A servo motor's frame holds the wound stator and joins the two end castings. Distances run back from its front face; the cables leave on the -x side.

- Stator ring: 54.08 mm outside, from 2.5 to 17.5 mm. It must stay put under 0.955 N m and may be fitted with the frame at 200 °C.
- Front casting: lip 54.05 mm, 2 mm long. Rear casting: lip 53 mm, 2 mm long but notched to 1.1 mm at the grommet, joint face at 26.5 mm. Each joint is sealed by a 1 mm O-ring cord round the lip.
- Four M3 tie bolts pass at (26.2, -15.7) and its quarter turns.
- M5 mounting screws with 8.5 mm heads at (±24.75, ±24.75) are reached from behind with a straight key.
- On the -x side: a 6.8 × 3.6 mm rubber grommet at 23.2 mm, an M3 earth screw at 22.2 mm and y = 11.3, and an M2 outlet screw at 19.3 mm and y = -11.5 that reaches 2.4 mm deep and must not leak. The cable outlet's gasket seals round the grommet and the earth screw, but not round the M2 screw.
- Outside limit: 60 mm square.
- 20,000 a year.

Every section along this part can be the same, so it is sawn from a 6063 extrusion. That gives walls without draft, and only the ends, bores and openings are machined.

The outline is a 60 mm square whose corners are cut to a 5.25 mm radius about the mounting screws, which lets heads and key pass. The wall there is 2.75 mm round the 54 mm bore.

The bore is 0.08 mm smaller than the stator. At 200 °C it opens by 54 × 23 ppm × 180 K = 0.22 mm, so the ring drops in and is gripped when cold. The gripped ring holds the front bore 0.05 mm open, which suits the 54.05 mm lip. At 17.5 mm the bore steps down to 53 mm, and this 0.5 mm shoulder stops the stator. Both registers are bored in one chucking to keep them in line.

Recesses 0.75 mm deep squeeze the O-rings by a quarter. The 3.4 mm bolt holes pass 0.5 mm outside the front one and 1 mm outside the rear one. The M2 hole is blind, so no water gets in by it.

The model, in build123d:

```python
"""Frame. An extruded section; its origin lies in the front joint face, and it runs back toward -z.

The constants that end in _Z count from the motor's mounting face, 8.5 mm in front of that origin.
"""

import math
from build123d import *

BODY = 60
LOBE = 39  # width of a side between two corner reliefs
LOBE_R = 2
FRAME_Z = -8.5  # joint of flange and frame
BRACKET_Z = -35  # joint of frame and rear bracket
FRAME_L = FRAME_Z - BRACKET_Z
LEAD_IN = 0.3
CORNER_R = 5.25  # of the corner reliefs, about the mounting screws
LOBE_SCREW = (26.2, 15.7)
PITCH = {2: 0.4, 2.5: 0.45, 3: 0.5, 12: 1.5}
CLEARANCE = {2: 2.4, 2.5: 2.9, 3: 3.4}
DRILL_POINT = 140
FRONT_BORE = 54
REAR_BORE = 53
GROOVE_W = 1.35
GROOVE_H = 0.75
SHEETS = 30
SHEET_T = 0.5
STACK_L = SHEETS * SHEET_T
STACK_FRONT_Z = -11
STACK_REAR_Z = STACK_FRONT_Z - STACK_L
OUTLET_Z = -32.5
OUTLET_THREAD = 3.9
OUTLET_DRILL = 4.5
OUTLET_SCREW = (4.7, 11.5)
SLOT_Z, SLOT_W, SLOT_L = -31.7, 3.6, 6.8  # the three phases' way through the frame
EARTH_SCREW = (1.8, 11.3)


def pinwheel(x, y):
    """A point and its copies at quarter turns."""
    return [(x, y), (-y, x), (-x, -y), (y, -x)]


def lean(height, angle):
    return height * math.tan(math.radians(angle))


TIE_BOLTS = pinwheel(LOBE_SCREW[0], -LOBE_SCREW[1])
OUTLET_SCREWS = [(-OUTLET_SCREW[0], OUTLET_SCREW[1]), (OUTLET_SCREW[0], -OUTLET_SCREW[1])]


def half_section(*points):
    """A closed outline of (radius, z) points, to be revolved."""
    with BuildSketch(Plane.XZ) as sketch:
        Polygon(*points, align=None)
    return sketch.sketch


def lobed_outline():
    """The body's section: a square whose corners are relieved for the mounting screws."""
    with BuildSketch() as sketch:
        Rectangle(BODY, LOBE)
        Rectangle(LOBE, BODY)
        fillet(sketch.vertices().filter_by(lambda v: abs(abs(v.X) - abs(v.Y)) < 0.01), CORNER_R)
        fillet(sketch.vertices().filter_by(lambda v: abs(abs(v.X) + abs(v.Y) - (BODY + LOBE) / 2) < 0.01), LOBE_R)
    return sketch.sketch


def blind_thread(size, thread, drill):
    """A tapped hole from z = 0 downward, with the rest of its tap drill's hole; the thread goes more than 3 pitches past the screw's tip."""
    core = (size - PITCH[size]) / 2
    with BuildPart() as hole:
        revolve(half_section((0, 0), (size / 2, 0), (size / 2, -thread), (core, -thread), (core, -drill), (0, -drill - lean(core, 90 - DRILL_POINT / 2))), Axis.Z)
    return hole.part


def groove_mouth(bore, z, way):
    """The mouth of a register bore at z, with its O-ring recess, from the face inward; way: +1 or -1, where the bore runs."""
    r, floor = bore / 2, z + way * GROOVE_H
    return [(r + GROOVE_W, z), (r + GROOVE_W, floor), (r + LEAD_IN / 2, floor), (r, floor + way * LEAD_IN)]


def cable_side(x, z):
    """A plane on the side where the cables leave: its z points away from the body, its x along the shaft."""
    return Plane((x, 0, z), x_dir=(0, 0, 1), z_dir=(-1, 0, 0))


shoulder = STACK_REAR_Z - FRAME_Z
with BuildPart() as frame:
    extrude(lobed_outline(), amount=-FRAME_L)
    revolve(half_section((0, 0), *groove_mouth(FRONT_BORE, 0, -1), (FRONT_BORE / 2, shoulder), (REAR_BORE / 2, shoulder), *groove_mouth(REAR_BORE, -FRAME_L, 1)[::-1], (0, -FRAME_L)), Axis.Z, mode=Mode.SUBTRACT)
    with Locations(*TIE_BOLTS):
        Hole(CLEARANCE[3] / 2)
    with BuildSketch(cable_side(-BODY / 2, SLOT_Z - FRAME_Z)):
        SlotOverall(SLOT_L, SLOT_W, rotation=90)
    extrude(amount=-BODY / 4, mode=Mode.SUBTRACT)
    with Locations(cable_side(-BODY / 2, OUTLET_Z - FRAME_Z)), Locations(OUTLET_SCREWS[1]):
        add(blind_thread(2, OUTLET_THREAD, OUTLET_DRILL), mode=Mode.SUBTRACT)
    with Locations(cable_side(-BODY / 2, OUTLET_Z - FRAME_Z)), Locations(EARTH_SCREW):
        Hole(3 / 2, BODY / 4)

result = frame.part
```
